Four of these a year carry the motor pairs of a drone that flies in a dry hall. Measured from the aircraft's centre, each sits in two clamps of 16 mm bore and 8 mm length at 68 and 116 mm, and enters a 16 mm socket in the motor pod that ends 1 mm past the motors' axis at 400 mm. The pair lifts 44 N. A 3 mm pin, 24 mm long, stands upright across that socket at 385 mm, another reaches down from the inner clamp at 68 mm to 5 mm above the centre line, and together they must stand the motors upright; two 4 mm motor leads run from the pod to the inner end, one either side of the pins.

The leads have to pass the pins and stay clear of the propellers, so the boom is a tube and they run inside it. Stock 16 x 1 mm aluminium fits the clamps and leaves a 14 mm bore: room for a 3 mm pin with a 4 mm lead on each side.

The greatest bending is at the outer clamp's edge, 280 mm from the motors: 44 x 280 / 166 mm³ = 74 MPa, well below the yield of 6061-T6. Both pin holes lie away from that section.

The tube is sawn to 336 mm. It starts 62 mm from the centre, just inside the inner clamp, and ends 2 mm short of the motors' axis. Both holes are 3.05 mm and are drilled in one jig, because any twist between them would tilt the thrust. The outer hole goes through both walls; the inner one only through the upper wall, as its pin reaches no further.

The model, in OpenSCAD:

```openscad
// Boom. It runs along +x from its inner end, which lies 62 from the aircraft's centre; z is up.

$fn = 96;

TUBE = 16;
TUBE_WALL = 1;
DIAGONAL = 800;
BOOM_ROOT = 62;  // from the centre
ROOT_CLAMPS = [68, 116];  // from the centre
BOOM_END = -2;
BOOM_PIN_X = -15;
BOOM_PIN_HOLE = 3.05;
BOOM_LENGTH = DIAGONAL / 2 + BOOM_END - BOOM_ROOT;
eps = 0.01;

// Drills down from the top of the tube at x.
module bore(x, diameter, depth) {
    translate([x, 0, TUBE / 2 - depth - eps])
        cylinder(d = diameter, h = depth + 2 * eps);
}

module tube(diameter, wall, length) {
    rotate([90, 0, 90])
        linear_extrude(length)
            difference() {
                circle(d = diameter);
                circle(d = diameter - 2 * wall);
            }
}

difference() {
    tube(TUBE, TUBE_WALL, BOOM_LENGTH);
    bore(BOOM_LENGTH - BOOM_END + BOOM_PIN_X, BOOM_PIN_HOLE, TUBE);  // clocks the pod
    bore(ROOT_CLAMPS[0] - BOOM_ROOT, BOOM_PIN_HOLE, TUBE / 2);  // clocks the boom
}
```
